The width of a light-curtain gate can be changed. Its lintel has two fixed halves, and this part bridges the gap and slides in both.

- Each half is a tube, 42 mm square inside, with about 450 mm of free depth.
- The gap between their mouths is 172 mm as delivered, and is set anywhere from 72 to 272 mm.
- One M8 clamp screw in each half presses on this part, 100 mm inside the mouth. The part should reach at least 100 mm past the screw at every setting.
- A 5 mm cable runs through the whole lintel and must not be chafed.
- It carries only its own weight and the odd knock.
- Indoors, dusty. One per gate, 20 gates a year.

The cable has to pass through, so this is a tube. Standard 40 mm square tube in S235 leaves 1 mm on each side in the 42 mm sockets, enough to slide once it is painted. A 2 mm wall keeps it at about 1.6 kg. Its heaviest load is the clamp screw, which dents the middle of a side at about 3 kN (4π × 235 N/mm² × 2² / 4). The 25 N m usual for an M8 would press with over 15 kN, so the clamp screws are tightened to 3 N m only. That gives about 1.9 kN, and with friction of 0.15 above and below it still holds each end against a pull of over 500 N, enough for a knock.

The widest setting gives the length: 272 mm of gap, 100 mm to each screw and 100 beyond it make 672. At 700 mm, 114 mm remain past each screw. At the narrowest setting each end goes 314 mm deep, well within the 450 available.

It is sawn to length with no holes, because the clamp screws bear on its side at any position. Both ends are broken by 0.4 mm inside and out. The inner edge would otherwise cut the cable, and the outer one would scrape the sockets.

The part in build123d (millimetres):

```python
"""Portal bar."""

from build123d import *

EDGE = 0.4
BAR = (40, 2, 4)
BAR_L = 700
PZ = (0, 0, 1)
CUT = Mode.SUBTRACT


def facing(point, way):
    return Plane(origin=point, z_dir=way).location


def outline(points, plane=Plane.XY):
    return plane * Face(Wire.make_polygon([Vector(*p) for p in points]))


def drill(groups):
    """Cuts the holes; blind ones end in the drill's point."""
    tools = []
    for h in groups:
        r, deep = h.d / 2, h.depth + 0.01 * h.through
        top = [(h.head[0] / 2, 0), (h.head[0] / 2, -h.head[1]), (r, -h.head[1])] if h.head[0] else [(r, 0)]
        if h.tap:
            top, r = ([(h.tap / 2, 0)], h.tap / 2) if h.through else ([(h.tap / 2, 0), (h.tap / 2, -h.thread), (r, -h.thread)], r)
        if h.sink:
            top[:1] = [(h.sink / 2, 0), (top[0][0], top[0][0] - h.sink / 2)]
        shape = outline([(0, 0.5), (top[0][0], 0.5), *top[bool(h.sink) ^ 1:], (r, -deep), (0, -deep - 0.6 * r * (not h.through))], Plane.XZ)
        tool = Solid.revolve(shape, 360, Axis.Z)
        tools += [facing(p, h.way) * tool for p in h.spots]
    add(tools, mode=CUT)


def hollow(a, b, wall, r):
    """The section of a rectangular tube."""
    with BuildSketch() as s:
        RectangleRounded(a, b, r)
        if r > wall:
            RectangleRounded(a - 2 * wall, b - 2 * wall, r - wall, mode=CUT)
        else:
            Rectangle(a - 2 * wall, b - 2 * wall, mode=CUT)
    return s.sketch


tube = BAR
length = BAR_L
holes = ()

with BuildPart() as p:
    extrude(hollow(tube[0], tube[0], *tube[1:]), length, dir=PZ)
    chamfer(p.faces().filter_by(Axis.Z).edges(), EDGE)
    if holes:
        drill(holes)

result = p.part
```
